300 a year of an intermediate gear for a grease-packed travel gearbox. It carries a slip clutch and drives two gears at 2,000 rpm.

Lengths start at the rear thrust face; the front one is at 50.5. The gear turns on a fixed 10 mm pin, in two needle cups of 14 mm outside, at 0.7–10.7 and 39.8–49.8. It drives a 17-tooth gear at 0.2–7.5, 35 mm away, and a 32-tooth gear at 22.6–28.5, 50 mm away, both of module 2.

The clutch wheel's web lies at 39.1–42.1, between two 2 mm friction discs that must turn with your part; their holes are 20.1 mm with flats 18.1 apart. Behind them sit four disc springs, bore 20.4, outside 40, together 8.2 high. An M20 x 1 nut, 6 mm high, presses the stack with 460 N. The clutch slips at 0.95 N m.

Both centre distances give 18 teeth of module 2. One row of teeth from 0.2 to 27.5 serves both gears, so a single hobbing pass does the work of two pinions. The force is only 0.95 / 0.018 = 53 N; hardening is for wear at 2,000 rpm.

The clutch stack fixes the shoulder: 39.1 − 2 − 8.2 = 28.9. That is 0.4 mm beyond the 32-tooth gear's face, so the 40 mm springs pass it. Between teeth and shoulder is a short collar of 26 mm, on which the first spring rests.

From there on the sleeve is 20 mm across. Two flats, 18 apart, turn the friction discs, and an M20 x 1 thread on the remaining rounds takes the nut. The thinnest wall, at the flats, is 2 mm over the needle cups.

The bore is ground to 13.985 after hardening, so the cups press in tight. Overall length is 50.1 mm, which leaves 0.4 mm of end float.

The model, in CadQuery:

```python
"""Lay gear. Z points to the front, and the rear thrust face lies at Z = 17.5: take 17.5 off for the brief's lengths."""

import math
import cadquery as cq


def polar(r, angle):
    return r * math.cos(math.radians(angle)), r * math.sin(math.radians(angle))


CUP = 0.015
LAY_PINION = (2, 18)  # module, teeth
LAY_PINION_Z, LAY_WHEEL_Z = (17.7, 45), (61.2, 67.8)
NEEDLE_SEAT = 14 - CUP
LAY_SLEEVE = 20
LAY_FLATS = 18
LAY_SHOULDER = 46.4
SLIP_SPRING, SLIP_SPRINGS = (20.4, 40, 1, 2.05), 4  # bore, outside, thickness, and height as fitted; free, each is 2.3 high
SLIP_Z = LAY_SHOULDER + SLIP_SPRINGS * SLIP_SPRING[3]


def backlash(module):
    return round(0.06 + 0.04 * module, 2)


def teeth(gear, z0, z1):
    """A toothed disc with involute teeth of 20 degrees, the first on +X."""
    m, count = gear
    r = m * count / 2
    angle = math.radians(20)
    base, root = r * math.cos(angle), r - 1.25 * m

    def half(radius):
        roll = math.acos(min(base / radius, 1))
        return math.degrees(math.pi / 2 / count - backlash(m) / 2 / r + math.tan(angle) - angle - math.tan(roll) + roll)

    low, tip, step = max(base, root + 0.3 * m), r + m, 360 / count
    middle = (low + tip) / 2
    disc = cq.Workplane("XY", origin=(0, 0, z0)).moveTo(*polar(low, -half(low)))
    for k in range(count):
        disc = (
            disc.threePointArc(polar(middle, k * step - half(middle)), polar(tip, k * step - half(tip)))
            .lineTo(*polar(tip, k * step + half(tip)))
            .threePointArc(polar(middle, k * step + half(middle)), polar(low, k * step + half(low)))
            .threePointArc(polar(root, (k + 0.5) * step), polar(low, (k + 1) * step - half(low)))
        )
    return disc.close().extrude(z1 - z0)


gear = (
    teeth(LAY_PINION, *LAY_PINION_Z)
    .faces(">Z").workplane().circle(26 / 2).extrude(LAY_SHOULDER - LAY_PINION_Z[1])
    .faces(">Z").workplane().circle(LAY_SLEEVE / 2).extrude(LAY_WHEEL_Z[1] - LAY_SHOULDER)
    .faces(">Z").edges().chamfer(0.6)
    .faces(">Z").workplane().hole(NEEDLE_SEAT)
)

# both mouths of the bore
gear = (
    gear.edges("%CIRCLE")
    .edges(cq.selectors.BoxSelector((-8, -8, 0), (8, 8, 70), boundingbox=True))
    .chamfer(0.5)
)

lay_flats = (
    cq.Workplane("XY", origin=(0, 0, SLIP_Z - 0.3))
    .rect(2 * LAY_SLEEVE, 2 * LAY_SLEEVE)
    .rect(LAY_SLEEVE + 2, LAY_FLATS)
    .extrude(20)
)

result = gear.cut(lay_flats)
```
